A hydraulic travel drive, which turns the sprocket of a crawler track, is bolted to this part of the welded side frame. The drive has a spigot of 210 mm, a flange 276 across and twelve M16 threads on a 250 circle; its flange face lies 70 mm to the inside of the chain's centre plane, and at stall it brings 15,300 N m and a 67 kN chain pull in that plane. The frame's end wall stands 287 mm from the drive's axis toward the idler, a housing round the motor joins from behind, two 25 mm ribs, 106 mm above and below the axis, run along the front from 135 mm out to that wall and brace the plate against the pull, and the track's shoes pass round the axis at a radius of about 245. Eighty a year.

The seat must be flat and parallel to the chain's centre plane, yet it sits in the middle of heavy welds. So the plate is cut to outline from 25.4 mm S355 and welded in, and only then faced, bored and drilled.

The outline is a D: 160 mm radius round the axis, then straight back to the end wall. It clears the shoes by about 85 mm and gives the motor housing an edge to follow. The seat is 280 across and 3 deep, which leaves a 20 mm rim and 22.4 mm under the bolts. The 210 bore takes the chain pull through the spigot and has a 0.8 mm lead-in.

Twelve 17.5 mm holes take the screws from behind. Torque loads each with 15,300 / 0.125 / 12 = 10.2 kN. A class 10.9 screw clamps with about 100 kN, so friction of 0.15 holds 15.

The part in CadQuery (millimetres):

```python
"""Drive plate. The motor's seat is faced, bored and drilled after welding, parallel to the chain's centre plane.

The origin lies on the drive's axis, in the plate's back face, 92.4 mm to the inside of the chain's centre plane; x runs toward the end wall, z toward the chain.
"""

import cadquery as cq

T13 = 12.7
T25 = 25.4
LEAD_IN = 0.8  # chamfer at the mouth of a milled seat
M16_HOLE = 17.5
MOTOR_SPIGOT, MOTOR_CIRCLE = 210, 250  # drive to frame: H8 bore, 12 x M16
DRIVE_BOLTS = 12
MOTOR_SEAT_D, MOTOR_SEAT_DEPTH = 280, 3  # faced in the drive plate after welding
FRAME_START = 300  # end of the side frame, from the drive's axis toward the idler
HOUSING_R = 160
HOUSING_BACK = FRAME_START - T13

plate = (
    cq.Workplane("XY")
    .moveTo(0, -HOUSING_R)
    .lineTo(HOUSING_BACK, -HOUSING_R)
    .lineTo(HOUSING_BACK, HOUSING_R)
    .lineTo(0, HOUSING_R)
    .threePointArc((-HOUSING_R, 0), (0, -HOUSING_R))
    .close()
    .extrude(T25)
)

# the motor's seat, then the bore with its lead-in and the bolt holes from the seat down
plate = (
    plate.copyWorkplane(cq.Workplane("XY", origin=(0, 0, T25 - MOTOR_SEAT_DEPTH)))
    .circle(MOTOR_SEAT_D / 2)
    .cutBlind(MOTOR_SEAT_DEPTH)
    .pushPoints([(0, 0)])
    .cskHole(MOTOR_SPIGOT, MOTOR_SPIGOT + 2 * LEAD_IN, 90)
    .polarArray(MOTOR_CIRCLE / 2, 180 / DRIVE_BOLTS, 360, DRIVE_BOLTS)
    .hole(M16_HOLE)
)

result = plate
```
